A standard motor plugs straight into this shaft, which turns the first pinion of a gear reducer. Measure z back from the motor's mounting face.

- Motor shaft: 28 mm, reaching z 60, with an 8 mm key, 31.3 mm across shaft and keyway. The motor must slide on and off.
- Bearings: two with 40 mm bore and 15 mm width, inner rings at z 25 to 40 and 72 to 87. The front one is fitted from the motor end.
- Seal: a 40 mm lip running between z 10 and 17, with oil behind it.
- Pinion: a plain shank, 18.04 mm across and 24 long, is pressed in from the rear until its shoulder stops at z 92.
- Load: 16.4 N m at 1,750 rpm in both directions, 33 N m at starts; 1 kN sideways at z 103, 2 kN at starts.
- 4,000 a year.

Everything here is round except the keyway, so the shaft is turned from tempered 42CrMo4 bar, then slotted and ground.

The 28 mm bore runs to z 66.5, 6.5 mm past the motor shaft's end. Its last 4 mm open to 36 mm, which gives the slotting tool a place to stop and drop its chips. A 46 mm collar between the bearings locates both inner rings and keeps 5 mm of wall round that recess. At the keyway's corners 2.2 mm remain under the front bearing.

The seal track is ground to 39.9 mm, so the front bearing passes without scratching it, and it is induction-hardened against lip wear. A long cone at the end leads the lip on.

The rear bearing seat lies over the pressed-in shank, which swells it. I grind it to 40.005 mm, against 40.012 in front.

The part in FreeCAD (millimetres):

```python
"""Input shaft."""

import math

import FreeCAD as App
import Part
from FreeCAD import Vector

FIT = 0.012  # interference of the front inner ring on its k5 seat
BREAK = 0.5  # chamfer on turned edges
LIP_LEAD = (1.6, 3.5)

PINION_1_WIDTH = 20 + 2
MESH_1_Z = 103
BEARINGS = {6008: (40, 68, 15), 6204: (20, 47, 14), 6304: (20, 52, 15), 6207: (35, 72, 17), 6208: (40, 80, 18)}  # ISO 15: bore, outside, width
BORE_LEAD = 1
TRACK_D = 39.9  # seal track, 40 h11: the front bearing passes over it without touching
INPUT_BEARING_Z = (25, 72)
HUB_SHOULDER_Z = INPUT_BEARING_Z[1] + BEARINGS[6008][2]
INPUT_Z = 6.5
MOTOR_BORE = 28.03
MOTOR_DEPTH = 60
MOTOR_KEYWAY = (8, 17.3)
RELIEF_D = 36
RELIEF_WIDTH = 4
SHANK_D = 18
SWELLING_FIT = 0.005  # the shank, pressed in cold, swells the seat over it by 0.007 to 0.017
INPUT_TRACK = (INPUT_Z, INPUT_BEARING_Z[0] - 1)
PINION_1_Z = MESH_1_Z - PINION_1_WIDTH / 2
INPUT_STEPS = [(40 + FIT, INPUT_BEARING_Z[0] + BEARINGS[6008][2], *LIP_LEAD), (46, INPUT_BEARING_Z[1]), (40 + SWELLING_FIT, HUB_SHOULDER_Z + 1), (30, PINION_1_Z)]  # diameter, up to, lead-in


def revolved(points):
    """A solid about z from (r, z)."""
    outline = [Vector(r, 0, z) for r, z in points]
    section = Part.Face(Part.makePolygon(outline + outline[:1]))
    return section.revolve(Vector(0, 0, 0), Vector(0, 0, 1), 360)


def tube(bore, d, z0, z1):
    return revolved([(bore / 2, z0), (d / 2, z0), (d / 2, z1), (bore / 2, z1)])


def shaft_outline(start, steps):
    """(r, z) along a stepped shaft, with a chamfer or the step's lead-in at each outer corner."""
    points, rows = [], [(0, start), *steps, (0, None)]
    for low, high in zip(rows, rows[1:]):
        before, after, z = low[0] / 2, high[0] / 2, low[1]
        depth, length = max(low, high)[2:] or (BREAK, BREAK)
        if after > before:
            points += [(before, z), (after - depth, z), (after, z + length)]
        else:
            points += [(before, z - length), (before - depth, z), (after, z)]
    return points


floor, (width, reach) = INPUT_Z + MOTOR_DEPTH, MOTOR_KEYWAY

shaft = revolved(shaft_outline(INPUT_Z, INPUT_STEPS))
motor_bore = revolved([(0, INPUT_Z), (MOTOR_BORE / 2 + 1, INPUT_Z), (MOTOR_BORE / 2, INPUT_Z + 1), (MOTOR_BORE / 2, floor), (0, floor)])
track = tube(TRACK_D, 2 * TRACK_D, *INPUT_TRACK)
relief = Part.makeCylinder(RELIEF_D / 2, RELIEF_WIDTH, Vector(0, 0, floor - RELIEF_WIDTH))

# The shank's bore, with a 30 degree lead-in
shank_bore = Part.makeCylinder(SHANK_D / 2, PINION_1_Z)
mouth = Part.makeCone(SHANK_D / 2, SHANK_D / 2 + BORE_LEAD * math.tan(math.radians(30)), BORE_LEAD, Vector(0, 0, PINION_1_Z - BORE_LEAD))

keyway = Part.makeBox(reach, width, MOTOR_DEPTH, Vector(0, -width / 2, INPUT_Z))

for tool in (motor_bore, track, relief, mouth, shank_bore, keyway):
    shaft = shaft.cut(tool)

result = shaft.removeSplitter()
Part.show(result)
```
